Behind the eye slot of a toy robot's face sits a glowing yellow window, lit from inside. In mm from the neck's axis at the jaw (x forward, z up), the face frame in front of it is 2.2 thick; its outside at z 17 passes x 25.5 at y ±11, x 21.5 at y ±16 and x 7 at y ±26.5, and its opening spans y ±24, z 17 to 34.5. Above the opening, frame, window and a 1.6 thick lamp board share two screws at y ±10, z 47.5, with the frame's tab ending at x 19.1 and the board starting at x 17.7. Two ribs of the helmet's back can support the window's side edges at x 2.85, z 24. A thumb may press on it with 50 N. 100,000 a year.

A thumb's push asks for a tough plastic and the lamp for one that lets light through: translucent yellow PC, injection moulded. The window is a curved sheet, 1.4 thick, that follows the inside of the frame with 0.15 of play.

It reaches past the opening all round, to about y ±25, so it can't be pushed out forward. Its sides run back to x 3, where the helmet's two ribs stand right behind the edges. A push on the face therefore goes into the ribs and doesn't hang on the screws alone.

At the top a shelf, about 1.5 thick, leads back to an upright tab that fills the gap between the frame's tab and the lamp board, so two screws hold all three. The mould opens forward, and its parting follows the sheet's back edge and steps up to the tab.

The model, in build123d:

```python
"""Visor."""

import math
from functools import cache
from build123d import *

THIN = 1.4  # trim, lenses and tabs
DRAFT = 1
PIN_DRAFT = 0.6
PLAY = 0.15
FAR = 150
CLEAR_D = 2.5
PLAN = Plane.XY
FRONT = Plane.YZ
BOTH = (1, -1)


def slope(degrees):
    return math.tan(math.radians(degrees))


def flipped(outline, axis=0):
    """The outline with its first (0) or second (1) coordinate turned round."""
    return [(*((-u, v) if axis == 0 else (u, -v)), *crown) for u, v, *crown in outline]


def mirrored(half, crowns=(), axis=0):
    """A whole outline from one half. crowns: of the side that first crosses the middle, of each side between, and of the last crossing."""
    crowns = crowns or [0] * (len(half) + 1)
    near = [(*corner, crown) for corner, crown in zip(half, crowns[1:])]
    far = flipped([(*corner, crown) for corner, crown in zip(half, crowns)], axis)[::-1]
    return (near if half[-1][axis] else near[:-1]) + (far if half[0][axis] else far[:-1])


def mirrored_rows(rows, crowns=(), axis=1):
    return [(height, mirrored(half, crowns, axis)) for height, half in rows]


def oblong(u0, u1, v0, v1):
    return [(u0, v0), (u1, v0), (u1, v1), (u0, v1)]


def sides(outline):
    """Start, end, crown and outward normal of each side."""
    points = [Vector(*corner[:2]) for corner in outline]
    pairs = list(zip(points, points[1:] + points[:1]))
    out = Vector(0, 0, math.copysign(1, sum(a.cross(b).Z for a, b in pairs)))
    return [(a, b, corner[2] if len(corner) > 2 else 0, (b - a).cross(out).normalized()) for (a, b), corner in zip(pairs, outline)]


def shrunk(outline, steps):
    """The outline with its sides moved inward, all by one step or each by its own."""
    rim = sides(outline)
    steps = steps if isinstance(steps, list) else [steps] * len(rim)
    lean = lambda a, b, crown, normal, end: (normal + (b - a).normalized() * end * math.tan(2 * math.atan(2 * crown / (b - a).length))).normalized()
    points = []
    for k, side in enumerate(rim):
        m, n = lean(*rim[k - 1], 1), lean(*side, -1)
        sine = m.cross(n).Z
        if abs(sine) < 0.3:
            points.append(side[0] - (m + n) * ((steps[k - 1] + steps[k]) / 2 / (1 + m.dot(n))))
        else:
            points.append(side[0] - Vector(steps[k - 1] * n.Y - steps[k] * m.Y, steps[k] * m.X - steps[k - 1] * n.X) / sine)
    return [(p.X, p.Y, crown * (q - p).length / (b - a).length) for p, q, (a, b, crown, _) in zip(points, points[1:] + points[:1], rim)]


def section(plane, outline):
    at = plane.from_local_coords
    return Face(Wire([Edge.make_three_point_arc(at(a), at((a + b) / 2 + normal * crown), at(b)) if crown else Edge.make_line(at(a), at(b)) for a, b, crown, normal in sides(outline)]))


def lofted(plane, rows, inset=0, ruled=True):
    """A body through rows; ruled leaves a crease at each row."""
    sections = []
    for k, (height, outline) in enumerate(rows):
        (low, below), (high, above) = rows[max(k - 1, 0)], rows[min(k + 1, len(rows) - 1)]
        leans = [(q[0] + q[1] - p[0] - p[1]).dot(own[3]) / 2 / (high - low) for own, p, q in zip(sides(outline), sides(below), sides(above))]
        sections.append(section(plane.offset(height), shrunk(outline, [inset * math.hypot(1, lean) for lean in leans])))
    with BuildPart() as body:
        loft(sections, ruled=ruled)
    return body.part


def prism(plane, outline, start=-FAR, end=FAR, inset=0, draft=0, true_at=None):
    """The outline drawn from start to end, narrowing by the draft; it has its own size at start, or at true_at."""
    if not draft:
        return Solid.extrude(section(plane.offset(start), shrunk(outline, inset)), plane.z_dir * (end - start))
    past = 0 if true_at is None else abs(true_at - start)
    return lofted(plane, [(start, shrunk(outline, inset - past * slope(draft))), (end, shrunk(outline, inset + (abs(end - start) - past) * slope(draft)))])


LAMP_PITCH = 20
LAMP_W = 28
LAMP_TOP = 4
SKULL = mirrored_rows([
    (-3, [(19, 8.5), (16, 13), (6, 22.3), (0, 23.5), (-14, 22), (-20, 15)]),
    (17, [(25.5, 11), (21.5, 16), (7, 26.5), (0, 28.5), (-20, 25.5), (-26, 17)]),
    (33, [(27.5, 12.5), (24, 18), (7.5, 26.5), (0, 28), (-20, 25), (-26, 17)]),
    (46, [(27.5, 11.5), (23.5, 17), (8, 25.5), (0, 27), (-20, 24), (-26, 17)])], (0.6, 0, 0.8, 0, 0, 0.8, 2))
VISOR_TOP = 41.5
VISOR_BACK = 3
FRAME_T = 2.2
SHELF_T = 1.8
VISOR = mirrored([(15, 15), (27, 18), (27, 38), (15, 38), (14, VISOR_TOP)])
FACE_TAB_X, FACE_SCREW_Z = 20.5, 47.5


@cache
def skull(inset):
    return lofted(PLAN, SKULL, inset)


def face_layer(outline, back, inset, thickness, tab_x, top, windows=()):
    """A curved sheet of the face, with a shelf and an upright tab for the two screws."""
    with BuildPart() as room:
        add(skull(inset + thickness))
        add(prism(FRONT, oblong(-14.3, 14.3, top - SHELF_T, 60), tab_x - THIN, 40, draft=-DRAFT), mode=Mode.SUBTRACT)
    with BuildPart() as layer:
        add(skull(inset))
        add(prism(FRONT, outline, back, 40, PLAY, PIN_DRAFT), mode=Mode.INTERSECT)
        add([room.part, *windows], mode=Mode.SUBTRACT)
        with BuildSketch(FRONT.offset(tab_x - THIN)):
            with Locations((0, top - 1)):
                Rectangle(LAMP_W - 1, FACE_SCREW_Z + LAMP_TOP - top + 1, align=(Align.CENTER, Align.MIN))
            with Locations(*[(way * LAMP_PITCH / 2, FACE_SCREW_Z) for way in BOTH]):
                Circle(CLEAR_D / 2, mode=Mode.SUBTRACT)
        extrude(amount=THIN)
    return layer.part


@cache
def make_visor():
    return face_layer(VISOR, VISOR_BACK, FRAME_T + PLAY, THIN, FACE_TAB_X - THIN, VISOR_TOP)


result = make_visor()
```
